Two of these go on each panel-washing robot, 400 a year, to hold the ultrasonic sensors that look down for the edge of the glass. The sensor is a 30 mm square block, 40 mm high and 45 g, with four M3 threads on a 20 mm square in its top; that top must sit 4 mm below the middle of the front beam and its centre 20 mm ahead of the beam's front face. The beam is 20 mm deep and 40 mm high, its long edges rounded to 2 mm, with M5 slots along the middle of its top face and 10 mm above the middle of its front face, and everything gets wet and shaken.

A sensor that tips would misread the edge, so the bracket grips the beam on two faces at right angles. One M5 screw goes into the top slot and one into the front slot; neither can then act as a pivot.

That gives a Z in 2 mm 5052 sheet, laser-cut and folded twice, with one leg on top, one down the front and a ledge forward. The strip is 30 mm wide, like the sensor. The ledge's underside lies 4 mm below the beam's middle, where the sensor's top belongs, and ends flush with the sensor's front. The sensor's rear edge starts 5 mm from the beam, clear of the lower bend's outside radius. Four 3.4 mm holes take its screws from above. With 45 g to carry, stiffness comes easily, and powder coat keeps the wet off.

CAD program (CadQuery, mm):

```python
"""Front sensor bracket.

x runs along the beam; y = 0 is the beam's rear face and -y points forward, so its front face is y = -20; z = 0 is the beam's middle.
FRAME_Z and the last figure of FRONT_SENSOR are heights above the glass.
"""

import cadquery as cq

CLEAR = {3: 3.4, 4: 4.5, 5: 5.5, 6: 6.6, 8: 9}
PROFILE_W = 20
PROFILE_H = 40
SLOT_PITCH = 20
SLOTS = (-SLOT_PITCH / 2, SLOT_PITCH / 2)
FRAME_Z = 130
SENSOR = (30, 40)
SENSOR_HOLES = 20
BRACKET_T = 2
BRACKET_W = 30
FRONT_SENSOR = (311, -40, 126)


def bends(*points):
    """Selector of the bend edges whose middles lie at the given (y, z) points."""
    first, second = (cq.selectors.NearestToPointSelector((0, *p)) for p in points)
    return first + second


_, y, z = FRONT_SENSOR
top, drop = PROFILE_H / 2, z - FRAME_Z  # undersides of the two flanges
back, front = -PROFILE_W, -PROFILE_W - BRACKET_T
end = y - SENSOR[0] / 2

bracket = (
    cq.Workplane("YZ")
    .polyline([
        (-2, top),
        (back, top),
        (back, drop),
        (end, drop),
        (end, drop + BRACKET_T),
        (front, drop + BRACKET_T),
        (front, top + BRACKET_T),
        (-2, top + BRACKET_T),
    ])
    .close()
    .extrude(BRACKET_W / 2, both=True)
)
bracket = bracket.edges("|X").edges(bends((back, top), (front, drop + BRACKET_T))).fillet(BRACKET_T)
bracket = bracket.edges("|X").edges(bends((front, top + BRACKET_T), (back, drop))).fillet(2 * BRACKET_T)

beam_holes = (
    cq.Workplane("XY", origin=(0, -PROFILE_W / 2, top))
    .circle(CLEAR[5] / 2)
    .extrude(BRACKET_T)
    .union(
        cq.Workplane("XZ", origin=(0, back, SLOTS[1]))
        .circle(CLEAR[5] / 2)
        .extrude(BRACKET_T)
    )
)
sensor_holes = (
    cq.Workplane("XY", origin=(0, y, drop))
    .rarray(SENSOR_HOLES, SENSOR_HOLES, 2, 2)
    .circle(CLEAR[3] / 2)
    .extrude(BRACKET_T)
)

result = bracket.cut(beam_holes).cut(sensor_holes)
```
